Design the hub that joins an internal gear to the input shaft of a robot reducer, 56 N m peak. Measure z from the shaft's end face, upward.

- Shaft: 40 across, with a 20 mm centring bore 6 deep and eight M5 threads on a 30 circle, 12.5 deep.
- Gear: 78.99 across, 11 thick, lower face at z 14.5. Eight M5 × 16 screws on a 65 circle hold it and reach 10.5 mm below that face. It must run true to the shaft.
- The motor's pinion, 26.1 across, runs 11.02 off the axis inside the gear and may reach down to z 12.5.
- A ring that doesn't turn with the shaft, 83 outside and 56 inside, comes up to z 0 around it.
- Nothing beyond 95 across. Oil bath. 4,000 a year.

The torque is modest and nothing rolls or slides on the hub, so C45 is enough, turned from a sawn slug, drilled and tapped.

A 19.99 pilot, 4 long, centres it in the shaft, and a 79 recess, 6 deep, centres the gear with 0.01 of play. A boss 46 across and 3 high lifts the 86 mm flange clear of the ring around the shaft, and the boss itself is narrower than that ring's 56 opening.

The pinion reaches 11.02 + 13.05 = 24.1 from the axis, so the well inside is 51 across. Its floor is at z 11, 1.5 under the pinion, and the shaft screws are sunk 5.5 into it. Those eight M5 screws, of class 12.9 and tightened to 9.5 N m on degreased faces, grip with about three times the peak torque. The gear's threads go through 11.5 mm of flange. There is a 5 mm hole in the centre.

CAD program (CadQuery, mm):

```python
"""Input hub. Its z = 0 is the flange's underside, 3 above the shaft's end face."""

import cadquery as cq

LEAD = 0.5  # chamfer on pilots, bores and handled edges
BREAK = 0.3  # chamfer on small edges and hole mouths
M5_D, M5_CLEAR = 5, 5.5  # clear: clearance hole
RIM_EDGE = 1
SHAFT_BORE = 20
HUB_D, HUB_H, HUB_FLOOR_T, HUB_SEAT_Z, HUB_HOLE_D = 86, 17.5, 8, 11.5, 5
HUB_WELL_D, HUB_BOSS_D, HUB_BOSS_H, HUB_PILOT_H = 51, 46, 3, 4
PILOT_PLAY = 0.01  # hub in shaft, gear in hub: together they keep the teeth within their backlash
HUB_CIRCLE, HUB_SCREWS = 30, 8
M5_BORE_D, M5_BORE_DEPTH = 10, 5.5
GEAR_D = 79
GEAR_CIRCLE = 65
GEAR_SCREWS = 8

pilot, nose = SHAFT_BORE - PILOT_PLAY, -HUB_BOSS_H - HUB_PILOT_H

# The half section, as (radius, z)
hub = (
    cq.Workplane("XZ")
    .polyline([
        (HUB_HOLE_D / 2, nose),
        (pilot / 2 - LEAD, nose),
        (pilot / 2, nose + LEAD),
        (pilot / 2, -HUB_BOSS_H),
        (HUB_BOSS_D / 2 - LEAD, -HUB_BOSS_H),
        (HUB_BOSS_D / 2, -HUB_BOSS_H + LEAD),
        (HUB_BOSS_D / 2, 0),
        (HUB_D / 2 - LEAD, 0),
        (HUB_D / 2, LEAD),
        (HUB_D / 2, HUB_H - RIM_EDGE),
        (HUB_D / 2 - RIM_EDGE, HUB_H),
        (GEAR_D / 2 + BREAK, HUB_H),
        (GEAR_D / 2, HUB_H - BREAK),
        (GEAR_D / 2, HUB_SEAT_Z),
        (HUB_WELL_D / 2 + BREAK, HUB_SEAT_Z),
        (HUB_WELL_D / 2, HUB_SEAT_Z - BREAK),
        (HUB_WELL_D / 2, HUB_FLOOR_T),
        (HUB_HOLE_D / 2, HUB_FLOOR_T),
    ])
    .close()
    .revolve(360, (0, 0, 0), (0, 1, 0))
)

# Screws into the shaft
hub = (
    hub.copyWorkplane(cq.Workplane("XY", origin=(0, 0, HUB_FLOOR_T)))
    .polarArray(HUB_CIRCLE / 2, 0, 360, HUB_SCREWS)
    .cboreHole(M5_CLEAR, M5_BORE_D, M5_BORE_DEPTH)
)

# Gear screws, half a pitch round, with broken mouths
hub = (
    hub.copyWorkplane(cq.Workplane("XY", origin=(0, 0, HUB_SEAT_Z)))
    .polarArray(GEAR_CIRCLE / 2, 180 / GEAR_SCREWS, 360, GEAR_SCREWS)
    .cskHole(M5_D, M5_D + 2 * BREAK, 90)
)

result = hub
```
